The brush head of our robot vacuum hangs from the chassis by two plastic pins and tilts by a few degrees to follow the floor. Your part holds one pin up against the chassis and lets it turn.

Measure y rearward from the robot's centre and heights from the floor. The pin is 4.4 in diameter, runs crosswise, and has its axis at y = -16, height 17.9. The chassis underside is flat at 20.5. It offers a hole for a 2.9 thread-forming screw at y = -25 and a 2.6 locating hole, 2.5 deep, at y = -31. Both lie 4 mm outward of the head's arm, from which the pin stands out by 7. A cover lies below at 12.5.

A jammed brush drags the head with 10.5 N, half of it on each side. Dust gets in, and nobody will oil it. The head must come off for repair. Two per robot, 200,000 a year.

Since the chassis underside already closes the top, the part only needs a slot that opens upward. The pin is laid in, and one screw shuts it; the same screw frees the head for repair.

I mould it in acetal, which slides dry against the pin. The slot is 4.7 wide, 0.3 more than the pin, and leaves about 0.45 of height for it, so the pin tilts freely even with dust in there. The cheeks are nearly 2 thick and the slot's floor just over 2, ample for 5 N. The block ends at 13.5, 1 mm above the cover.

A flat foot, 6.4 wide and 3 thick, runs forward from the block to the screw. With a screw alone the clamp could twist and pinch the pin, so a 2.4 peg at y = -31 enters the locating hole. Every face can be reached from above or below, so the mould needs no slides.

The model, in build123d:

```python
"""Pivot clamp."""

import math
from build123d import *

DRAFT = 1.0
LEAST_DRAFT = 0.6
CLEAR = 3.2
LEAD_IN = 0.3
FLOOR = 20.5
FLOOR_TOP = 23
FLOAT_PIVOT = (-16, 17.9)
FLOAT_PIN = 4.4
CLAMP_SCREW_Y = -25
CLAMP_PEG_Y = -31


def polar(r, angle, about=(0, 0)):
    return about[0] + r * math.cos(math.radians(angle)), about[1] + r * math.sin(math.radians(angle))


def rect(x0, x1, y0, y1, r=0):
    with BuildSketch() as sketch:
        with Locations(((x0 + x1) / 2, (y0 + y1) / 2)):
            RectangleRounded(abs(x1 - x0), abs(y1 - y0), r) if r else Rectangle(abs(x1 - x0), abs(y1 - y0))
    return sketch.sketch


def oblong(width, depth, r=0, at=(0, 0)):
    return rect(at[0] - width / 2, at[0] + width / 2, at[1] - depth / 2, at[1] + depth / 2, r)


def circle(d, *centres):
    with BuildSketch() as sketch:
        with Locations(*(centres or [(0, 0)])):
            Circle(d / 2)
    return sketch.sketch


def polygon(corners, r=0):
    """Corners are (x, y) or (x, y, radius); r rounds those that have no radius of their own."""
    points = [tuple(c[:2]) for c in corners]
    area = sum(a[0] * b[1] - b[0] * a[1] for a, b in zip(points, points[1:] + points[:1]))
    with BuildSketch() as sketch:
        Polygon(*(points if area > 0 else points[::-1]), align=None)
        for corner in corners:
            if radius := corner[2] if len(corner) > 2 else r:
                fillet(sketch.vertices().sort_by_distance((*corner[:2], 0))[0], radius)
    return sketch.sketch


def hull(*discs):
    """The outline of a band stretched round discs (x, y, radius)."""
    outermost = [max(discs, key=lambda d: d[2] + Vector(d[:2]).dot(Vector(polar(1, a + 0.5)))) for a in range(360)]
    touched = [d for d, before in zip(outermost, outermost[-1:] + outermost) if d != before]
    pairs = list(zip(touched, touched[1:] + touched[:1]))
    normals = [math.degrees(math.atan2(b[1] - a[1], b[0] - a[0]) - math.acos((a[2] - b[2]) / math.dist(a[:2], b[:2]))) for a, b in pairs]
    with BuildSketch() as sketch:
        with BuildLine():
            for (a, b), normal, following in zip(pairs, normals, normals[1:] + normals[:1]):
                Line(polar(a[2], normal, a), polar(b[2], normal, b))
                CenterArc(b[:2], b[2], normal, (following - normal) % 360)
        make_face()
    return sketch.sketch


def prism(sketch, z0, z1, draft=DRAFT):
    """The sketch at z0, extruded to z1; it narrows on the way by the draft."""
    way, solids = (0, 0, math.copysign(1, z1 - z0)), []
    for face in sketch.faces():
        solid = extrude(Pos(0, 0, z0) * face, abs(z1 - z0), dir=way, mode=Mode.PRIVATE).solid()
        if draft:
            walls = [f for f in solid.faces() if f.bounding_box().size.Z > 1e-3]
            solid = solid.draft(walls, Plane((0, 0, z0), z_dir=way), draft)
        solids.append(solid)
    return Part(solids)


def turned(profile, at=(0, 0)):
    """A profile of (radius, z) or (radius, z, fillet), revolved about an upright axis."""
    return Pos(*at) * revolve(Plane.XZ * polygon(profile), Axis.Z, mode=Mode.PRIVATE)


def pad(sketch, z0, z1, draft=DRAFT):
    add(prism(sketch, z0, z1, draft))


def pocket(sketch, z0, z1, draft=DRAFT):
    cut(prism(sketch, z0, z1, draft))


def pierce(sketch, z0, z1):
    pocket(sketch, z0, z1, 0)


def cut(solid):
    add(solid, mode=Mode.SUBTRACT)


def shaft(d, z0, z1, *centres, lead=LEAD_IN):
    """Round pins from z0 to z1, with a lead-in at z1."""
    way = math.copysign(lead, z1 - z0)
    pin = turned([(0, z0), (d / 2, z0), (d / 2, z1 - way), (d / 2 - lead, z1), (0, z1)])
    with Locations(*(centres or [(0, 0)])):
        add(pin)


y, z = FLOAT_PIVOT
with BuildPart() as clamp:
    pad(hull((0, CLAMP_PEG_Y, 3.2), (0, y + 2, 3.2)), FLOOR, FLOOR - 3, 0)
    pad(oblong(6.4, 8.6, 1, (0, y)), FLOOR, z - 4.4)
    pocket(oblong(8, FLOAT_PIN + 0.3, 0, (0, y)), FLOOR, z - FLOAT_PIN / 2 - 0.05, LEAST_DRAFT)
    pierce(circle(CLEAR, (0, CLAMP_SCREW_Y)), FLOOR, FLOOR - 3)
    shaft(2.4, FLOOR, FLOOR_TOP, (0, CLAMP_PEG_Y))

result = clamp.part
```
